Design the foot of a robot arm that weighs 550 kg and carries 80 kg, 400 a year, for a concrete floor with coolant splash. Datum: the floor, on the vertical first axis; x forward.

- Reducer on top at z 242: flange 448, pilot 370 reaching 72 down, sixteen M12 on 424, first at 11.25°.
- A turning cable tube, 80 across, ends at z 118. An 80 x 100 x 10 seal on it holds the grease above.
- Cable loop: free room 400 across up to z 140.
- Connector plate 298 x 144 at x −392, centre z 79; M6 at y ±45 and ±135, 66 above and below centre.
- Stop lever, 40 wide, at z 234: M16 at x −346, M12 at y ±110 beside it for its two wings, which bend in a crash. A crash puts 50 kN sideways on it at x −261; after 38° of swing it must land on the base. The dog that strikes it turns with the arm and sweeps from 240 to 282 off the axis, down to z 222.
- Bottom cover 484 across, 8 above the floor, twelve M5 on 466.
- Loads: 6000 N m twist, 9000 N m tipping.
- Footprint 800 x 600.

The foot has to be stiff, hollow and cheap at 400 a year, so it is cast iron, sand cast and milled only at a datum edge and where something mates.

A round barrel with walls of about 10 mm carries the twist. Its top thickens to a ring 34 deep, which takes the M12 threads, 22 deep. A deck from z 150 up, 10 mm thick and 14 round the middle, holds the seal: grease stays above it, and the cable loop has the room below. A box at the rear takes the connector plate and, on top, the stop lever's bed. Two slanted cheeks beside the bed catch the lever after 38°.

The foot plate is 536 square and stands on four milled pads, with eight M20 anchors at 235 and 175 from the axes. Tipping about the pads' edge, 9000 N m puts 9,000,000 x 493 / 876,000 = 5 kN on the worst anchor. Six ribs join plate and barrel; at the rear the box does. Milled faces are cast with 3 mm of stock, the bottom cover's with 2, and the reducer's face with more, because slag gathers at the top.

CAD program (build123d, mm):

```python
"""Base."""

import math
from collections import namedtuple
from functools import cache
from build123d import *

STOCK = 3  # on cast faces that are machined
DRAFT = 1.5
SLOPE = math.tan(math.radians(DRAFT))
LEAD_IN = 0.8
PITCH = {3: 0.5, 4: 0.7, 5: 0.8, 6: 1, 8: 1.25, 10: 1.5, 12: 1.75, 16: 2}
CLEAR = {3: 3.4, 4: 4.5, 5: 5.5, 6: 6.6, 8: 9, 10: 11, 12: 13.5, 16: 17.5, 20: 22}
SPOT = {4: 9, 5: 10, 6: 11, 8: 15, 10: 18, 12: 20, 16: 28, 20: 42}
PLUG_D, PLUG_PITCH, PLUG_LENGTH, PLUG_COLLAR = 10, 1, 8, 14  # grease plug DIN 908 M10x1
Reducer = namedtuple("Reducer", "name size ratio od flange pilot back out carrier pcd screws screw phase sun seal_ring grams")
J1_REDUCER = Reducer("J1 reducer", "320C hollow", 35.61, 448, 26, 370, 72, 57, 320, 424, 16, 12, 11.25, 134, 389, 76000)
J5_REDUCER = Reducer("J5 reducer", "42N", 93, 159, 14, 132, 16, 42, 110, 147, 24, 6, 0, 29, 100, 6300)
J6_REDUCER = Reducer("J6 reducer", "25N", 81, 144, 12, 110, 28, 30, 92, 130, 16, 6, 0, 29, 42, 4200)
WRIST_REDUCERS = (J5_REDUCER, J6_REDUCER)
Seal = namedtuple("Seal", "bore od width")  # DIN 3760
J1_SEAL = Seal(80, 100, 10)
BASE_TOP, BASE_R, BASE_WALL, BASE_RING = 242, 224, 10, 34
FOOT_HALF, FOOT_CORNER, FOOT_LOW, FOOT_TOP = 268, 24, 6, 32
PAD_AT, PAD_SIZE, DATUM_W = 199, 118, 120
ANCHOR_FAR, ANCHOR_NEAR, ANCHOR_DOWEL = 235, 175, 12  # eight M20 anchors and two dowels
EYE_AT, EYE_THREAD, EYE_SEAT = 192, 16, 38  # for four DIN 580 eye bolts, by which the robot is hoisted
BASE_RIB_ANGLE, BASE_RIB_R, BASE_RIB_TOP, BASE_RIB_W = 20, 288, 190, 14
DECK_LOW, DECK_TOP = 150, 164  # floor of the J1 grease chamber
TUNNEL_X, TUNNEL_HALF, TUNNEL_TOP, TUNNEL_WALL = -392, 150, 152, 14
POST_X0, POST_X1, POST_HALF, POST_TOP, CHEEK_X, CHEEK_TOP = -368, -285, 139, 234, -322, 255
LEVER_X = -346
LEVER_EYE = 44
LEVER_W = 40
WING_SCREW = 110
LEVER_SWING = 38
TUNNEL_FLANGE, POST_WALL, POST_ROOF, EARTH_STUD = 42, 11, 16, (-378, -123, 33)
POST_BOSSES = [(0, 40, 46), (WING_SCREW + 4, 34, 38), (-WING_SCREW - 4, 34, 38)]  # under the lever's screws: y, width, depth
BOTTOM_D, BOTTOM_Z, BOTTOM_PCD, BOTTOM_SCREWS = 484, 8, 466, 12  # the cover under the cable room
BASE_TIE, TIE_BAR_D, TIE_SPAN = (-244, 22, 44), 14, 36  # the harness is tied to a cast bridge
PANEL_Z = (FOOT_LOW + TUNNEL_TOP) / 2
PANEL_SIZE = (2 * TUNNEL_HALF - 2, TUNNEL_TOP - FOOT_LOW - 2)
PANEL_SCREWS = [(u, v) for u in (-135, -45, 45, 135) for v in (-66, 66)]
UP, DOWN, FRONT, REAR, PLUS_Y, MINUS_Y = (0, 0, 1), (0, 0, -1), (1, 0, 0), (-1, 0, 0), (0, 1, 0), (0, -1, 0)


def polar(r, angle, x=0, y=0):
    return x + r * math.cos(math.radians(angle)), y + r * math.sin(math.radians(angle))


def ring(pcd, count, phase=0, x=0, y=0):
    return [polar(pcd / 2, phase + 360 * k / count, x, y) for k in range(count)]


def grid(pitch, x=0, y=0):
    return [(x + i * pitch[0] / 2, y + j * pitch[1] / 2) for i, j in ((1, 1), (-1, 1), (-1, -1), (1, -1))]


def on_z(z, points):
    return [(x, y, z) for x, y in points]


def frame(at, out):
    """The plane through a point that faces out; its x runs along X, or along Y on a face that looks along X."""
    out = Vector(out).normalized()
    along = Vector(0, 1, 0) if abs(out.X) > 0.9 else Vector(1, 0, 0)
    return Plane(origin=at, x_dir=along - out * along.dot(out), z_dir=out)


def turned(profile):
    """A solid about Z from corners (r, z) or (r, z, chamfer)."""
    with BuildPart() as piece:
        with BuildSketch(Plane.XZ):
            with BuildLine():
                Polyline(*chamfered(profile), close=True)
            make_face()
        revolve(axis=Axis.Z)
    return piece.part


def chamfered(profile):
    points = []
    for k, (r, z, *size) in enumerate(profile):
        for other in (profile[k - 1], profile[(k + 1) % len(profile)]) if size else ():
            share = size[0] / math.hypot(other[0] - r, other[1] - z)
            points.append((r + (other[0] - r) * share, z + (other[1] - z) * share))
        if not size:
            points.append((r, z))
    return points


def tube(od, bore, z0, z1):
    return turned([(bore / 2, z0), (od / 2, z0), (od / 2, z1), (bore / 2, z1)])


def drafted(outline, plane, *levels):
    """A cast prism on a plane: outline(inset) at the first level, drawn in by the draft toward the others."""
    with BuildPart() as prism:
        loft([plane.offset(z) * outline(abs(z - levels[0]) * SLOPE).face() for z in sorted(levels)], ruled=True)
    return prism.part


def oblong(w, h, corner, x=0, y=0, angle=0):
    """A rounded rectangle as an outline for drafted(); a corner of half the height makes it a slot or a disc."""
    def outline(inset=0):
        with BuildSketch() as shape:
            with Locations(Location((x, y), angle)):
                if w == h == 2 * corner:
                    Circle(corner - inset)
                elif h == 2 * corner:
                    SlotOverall(w - 2 * inset, h - 2 * inset)
                else:
                    RectangleRounded(w - 2 * inset, h - 2 * inset, max(corner - inset, 1))
        return shape.sketch
    return outline


def disc(d, x=0, y=0):
    return oblong(d, d, d / 2, x, y)


def polygon(points, corner):
    """A polygon with round corners as an outline for drafted(); a point (x, y, radius) is a blend of its own radius."""
    if sum(a[0] * b[1] - a[1] * b[0] for a, b in zip(points, points[1:] + points[:1])) < 0:
        points = points[::-1]

    def outline(inset=0):
        at = [Vector(p[:2]) for p in points]
        inward = [Vector(0, 0, 1).cross(b - a).normalized() for a, b in zip(at, at[1:] + at[:1])]
        at = [p + (inward[k - 1] + inward[k]) * (inset / (1 + inward[k - 1].dot(inward[k]))) for k, p in enumerate(at)]
        with BuildSketch() as shape:
            Polygon(*at, align=None)
            if any(len(p) == 3 for p in points):
                for p, (_, _, *blend) in zip(at, points):
                    fillet(shape.vertices().sort_by_distance(p)[0], max([corner, *blend]))
            elif corner:
                fillet(shape.vertices(), corner)
        return shape.sketch
    return outline


Cut = namedtuple("Cut", "kind out at size depth inner")


def face(out, at, d, inner=0, high=STOCK + 1):
    """A round face; inside inner there is no metal."""
    return Cut("face", out, at, d, high, inner)


def flat(out, at, size, high=STOCK + 1):
    return Cut("flat", out, at, size, high, 0)


def spot(out, at, d, high=STOCK + 1):
    return Cut("spot", out, at, d, high, 0)


def bore(out, at, d, depth, inner=None):
    """An H7 seat with a lead-in, opened from the cast size inner."""
    return Cut("bore", out, at, d, depth, d - 2 * STOCK - 2 * depth * SLOPE if inner is None else inner)


def drill(out, at, d, depth):
    return Cut("drill", out, at, d, depth, 0)


def ream(out, at, d, depth):
    return Cut("ream", out, at, d, depth, 0)


def tap(out, at, d, depth, pitch=None):
    return Cut("tap", out, at, d, depth, pitch or PITCH[d])


def grease_port(name, out, at, length, threaded=PLUG_LENGTH + 6):
    return {f"{name} seat": spot(out, [at], PLUG_COLLAR + 8, 12), f"{name} way": drill(out, [at], PLUG_D - PLUG_PITCH, length),
            name: tap(out, [at], PLUG_D, threaded, PLUG_PITCH)}


def drill_depth(cut):
    """How deep the drill's full diameter goes."""
    return cut.depth + {"tap": 2 * cut.inner, "ream": 1}.get(cut.kind, 0)


@cache
def cutter(kind, size, depth, inner):
    """The metal that one machined feature takes away, standing on its face."""
    cut = Cut(kind, UP, [], size, depth, inner)
    if cut.kind == "flat":
        with BuildPart() as slab:
            extrude(oblong(*cut.size, 10)(), amount=cut.depth)
        return slab.part
    r, deep = cut.size / 2, cut.depth
    if cut.kind == "tick":
        with BuildPart() as vee:
            with BuildSketch(Plane.XZ):
                Polygon((0, -deep), (2 * deep, deep), (-2 * deep, deep), align=None)
            extrude(amount=r, both=True)
        return vee.part
    if cut.kind in ("face", "spot", "back"):
        return tube(cut.size, cut.inner, 0, deep)
    if cut.kind == "bore":
        return turned([(0, 1), (r + LEAD_IN + 1, 1), (r, -LEAD_IN), (r, -deep), (0, -deep)])
    core = r - {"tap": cut.inner / 2, "ream": 0.1}.get(cut.kind, 0)
    step = [(r, -deep), (core, -deep)] if core < r else []
    return turned([(0, 1), (r, 1), *step, (core, -drill_depth(cut)), (0, -drill_depth(cut) - 0.6 * core)])


def machine(cuts):
    """Takes the machined features out of the part that is being built."""
    for kinds in (("face", "flat", "back"), ("bore", "spot"), ("drill", "tick"), ("tap", "ream")):
        if tools := [frame(at, cut.out) * cutter(*cut[:1], *cut[3:]) for cut in cuts.values() if cut.kind in kinds for at in cut.at]:
            add(tools, mode=Mode.SUBTRACT, clean=False)


CORNERS = grid((2, 2))
ANCHORS = [(i * x, j * y) for i, j in CORNERS for x, y in ((ANCHOR_FAR, ANCHOR_NEAR), (ANCHOR_NEAR, ANCHOR_FAR))]
PANEL = Plane(origin=(TUNNEL_X, 0, PANEL_Z), x_dir=MINUS_Y, z_dir=REAR)
POST_MIDDLE, POST_SIZE = (POST_X0 + POST_X1) / 2, (POST_X1 - POST_X0 + 4, 2 * POST_HALF + 4)
WING_SCREWS, BOTTOM_HOLES = ring(2 * WING_SCREW, 2, 90, LEVER_X), ring(BOTTOM_PCD, BOTTOM_SCREWS, 180 / BOTTOM_SCREWS)


def case_screws(reducer, x=0, y=0):
    if reducer in WRIST_REDUCERS:  # four groups, with a free place after each
        return [p for k, p in enumerate(ring(reducer.pcd, reducer.screws + 4, reducer.phase, x, y)) if k % (reducer.screws // 4 + 1)]
    return ring(reducer.pcd, reducer.screws, reducer.phase, x, y)


BASE_CUTS = {
    "foot pads": flat(DOWN, on_z(0, grid((2 * PAD_AT, 2 * PAD_AT))), (PAD_SIZE + 6, PAD_SIZE + 6)),
    "anchor holes": drill(DOWN, on_z(0, ANCHORS), CLEAR[20], FOOT_TOP + 1),
    "dowel holes": ream(DOWN, on_z(0, [(ANCHOR_FAR, ANCHOR_FAR), (-ANCHOR_FAR, -ANCHOR_FAR)]), ANCHOR_DOWEL, FOOT_TOP + 1),
    "cover face": face(DOWN, [(0, 0, BOTTOM_Z)], BOTTOM_D + 4, 2 * BASE_R - 48, BOTTOM_Z + STOCK + 1),
    "cover screws": tap(DOWN, on_z(BOTTOM_Z, BOTTOM_HOLES), 5, 10),
    "datum edge": flat(FRONT, [(FOOT_HALF + 1, 0, FOOT_TOP / 2)], (DATUM_W + 30, 2 * FOOT_TOP)),
    "anchor seats": spot(UP, on_z(FOOT_TOP - 2, ANCHORS), SPOT[20]),
    "eye bolt seats": spot(UP, on_z(FOOT_TOP - 2, grid((2 * EYE_AT, 2 * EYE_AT))), EYE_SEAT),
    "eye bolts": tap(DOWN, on_z(0, grid((2 * EYE_AT, 2 * EYE_AT))), EYE_THREAD, FOOT_TOP + 5),
    "reducer face": face(UP, [(0, 0, BASE_TOP)], 2 * BASE_R + 4, J1_REDUCER.pilot - 12, CHEEK_TOP - BASE_TOP + 1),
    "reducer seat": bore(UP, [(0, 0, BASE_TOP)], J1_REDUCER.pilot, BASE_RING + 4),
    "seal face": face(UP, [(0, 0, DECK_TOP)], J1_SEAL.od + 36, J1_SEAL.bore),
    "seal seat": bore(UP, [(0, 0, DECK_TOP)], J1_SEAL.od, J1_SEAL.width + 1, J1_SEAL.bore + 6),
    "reducer screws": tap(UP, on_z(BASE_TOP, case_screws(J1_REDUCER)), J1_REDUCER.screw, 22),
    "lever bed": flat(UP, [(LEVER_X - 2, 0, POST_TOP)], (LEVER_EYE + 6, POST_SIZE[1] + 20)),
    "lever screw": tap(UP, [(LEVER_X, 0, POST_TOP)], 16, 30),
    "wing screws": tap(UP, on_z(POST_TOP, WING_SCREWS), 12, 25),
    "panel face": flat(REAR, [tuple(PANEL.origin)], (PANEL_SIZE[0] + 16, PANEL_SIZE[1] + 12)),
    "panel screws": tap(REAR, [tuple(PANEL.from_local_coords(p)) for p in PANEL_SCREWS], 6, 12),
    "earth seat": spot(REAR, [EARTH_STUD], 18),
    "earth screw": tap(REAR, [EARTH_STUD], 6, 11),
    **grease_port("drain", PLUS_Y, (0, BASE_R - 1, DECK_TOP + 12), 30),
}


@cache
def base_skin():
    with BuildPart() as skin:
        add(drafted(oblong(2 * FOOT_HALF, 2 * FOOT_HALF, FOOT_CORNER), Plane.XY, FOOT_LOW, FOOT_TOP))
        add([drafted(oblong(PAD_SIZE, PAD_SIZE, 16, x, y), Plane.XY, FOOT_LOW, -STOCK) for x, y in grid((2 * PAD_AT, 2 * PAD_AT))])
        add(drafted(oblong(20, DATUM_W, 2, FOOT_HALF + 1 + STOCK - 10), Plane.XY, FOOT_LOW, FOOT_TOP - 3))
        add(drafted(disc(2 * (BASE_R + (BASE_TOP - FOOT_LOW) * SLOPE)), Plane.XY, FOOT_LOW, CHEEK_TOP))  # cast high: slag gathers on top
        with BuildPart(mode=Mode.PRIVATE) as rib:
            loft([Plane.XY.offset(z) * oblong(r - BASE_R + 16, w, 4, (r + BASE_R - 16) / 2)().face()
                  for z, r, w in ((FOOT_TOP - 1, BASE_RIB_R, BASE_RIB_W + 4), (BASE_RIB_TOP, BASE_R - 1, BASE_RIB_W - 4))])
        add([Rot(Z=45 + quarter + side * BASE_RIB_ANGLE) * rib.part for quarter in range(0, 360, 90) for side in (1, -1)])
        with BuildSketch(Plane.YZ.offset(TUNNEL_X - STOCK)) as tunnel:  # connector box
            with Locations((0, PANEL_Z)):
                Trapezoid(2 * TUNNEL_HALF + 8, TUNNEL_TOP - FOOT_LOW, 90 - DRAFT)
            fillet(tunnel.vertices().group_by(Axis.Y)[-1], 8)
        extrude(amount=-TUNNEL_X - BASE_R / 2)
        add(drafted(oblong(*POST_SIZE, 8, POST_MIDDLE), Plane.XY, TUNNEL_TOP - 1, POST_TOP - 2))
        add(drafted(oblong(LEVER_EYE - 2, 2 * POST_HALF - 2, 7, LEVER_X), Plane.XY, POST_TOP - 3, POST_TOP + STOCK))
        add([drafted(stop_cheek(side), Plane.XY, POST_TOP - 3, CHEEK_TOP) for side in (1, -1)])
    return skin.part


def stop_cheek(side):
    """The stop lever lands flat on its slanted face at the end of a crash; its back leaves room for the bent wing."""
    swing, front, end = math.radians(LEVER_SWING), POST_X1 - 1, POST_HALF - 3
    landing = [(x, (x - LEVER_X) * math.tan(swing) + LEVER_W / 2 / math.cos(swing)) for x in (CHEEK_X + 17, front)]
    return polygon([(x, side * y) for x, y in (*landing, (front, end), (CHEEK_X, end), (CHEEK_X, WING_SCREW + 6))], 4)


def tie_bridge():
    """Two posts along Z with a rung between them, round which a cable tie goes."""
    with BuildPart() as bridge:
        with Locations(*ring(TIE_SPAN, 2)):
            Cylinder(TIE_BAR_D / 2, 190)
        Cylinder(TIE_BAR_D / 2 - 1, TIE_SPAN, rotation=(0, 90, 0))
    return bridge.part


@cache
def base_room():
    """Cable room, grease chamber and connector box"""
    inner, seat, seal = BASE_R - BASE_WALL, J1_REDUCER.pilot / 2 - STOCK, J1_SEAL.bore / 2 + 4
    with BuildPart() as room:
        add(turned([(0, FOOT_LOW - 1), (inner + 6, FOOT_LOW - 1), (inner + 2, DECK_LOW, 8), (seal, DECK_LOW), (seal, DECK_TOP + STOCK),
                    (seal + 20, DECK_TOP + STOCK), (seal + 24, DECK_TOP - 4), (inner + 1, DECK_TOP - 4, 6), (inner, BASE_TOP - BASE_RING - 12),
                    (seat, BASE_TOP - BASE_RING), (seat, CHEEK_TOP + 1), (0, CHEEK_TOP + 1)]))
        with BuildSketch(Plane.YZ.offset(TUNNEL_X - STOCK - 1)):
            with Locations((0, PANEL_Z)):
                RectangleRounded(2 * (TUNNEL_HALF - TUNNEL_WALL), TUNNEL_TOP - FOOT_LOW - 2 * TUNNEL_WALL, 10)
        extrude(amount=-TUNNEL_X - BASE_R / 2)
        with BuildSketch(Plane.YZ.offset(TUNNEL_X + TUNNEL_FLANGE)):  # thinner sides and floor behind the flange
            with Locations((0, PANEL_Z - 3)):
                RectangleRounded(2 * (TUNNEL_HALF - TUNNEL_WALL + 5), TUNNEL_TOP - FOOT_LOW - 2 * TUNNEL_WALL + 4, 10)
        extrude(amount=-TUNNEL_X - TUNNEL_FLANGE - BASE_R / 2)
        add(drafted(oblong(*[s - 2 * POST_WALL for s in POST_SIZE], 8, POST_MIDDLE), Plane.XY, TUNNEL_TOP - TUNNEL_WALL - 8, POST_TOP - POST_ROOF))
        add([drafted(oblong(2 * wide, wide + 4, 12, LEVER_X - wide / 2, y), Plane.XY, POST_TOP, POST_TOP - deep) for y, wide, deep in POST_BOSSES], mode=Mode.SUBTRACT)
        add([drafted(disc(18, x, y), Plane.XY, FOOT_LOW, FOOT_TOP - 6) for x, y in BOTTOM_HOLES if x < -BASE_R], mode=Mode.SUBTRACT)
        add(frame(EARTH_STUD, REAR) * tube(32, 0, -24, 1.5), mode=Mode.SUBTRACT)
        add(Pos(BASE_TIE) * tie_bridge(), mode=Mode.SUBTRACT)
    return room.part


skin = base_skin()
room = base_room()
cuts = BASE_CUTS

with BuildPart() as piece:
    add(skin, clean=False)
    add(room, mode=Mode.SUBTRACT, clean=False)
    machine(cuts)

result = piece.part
```
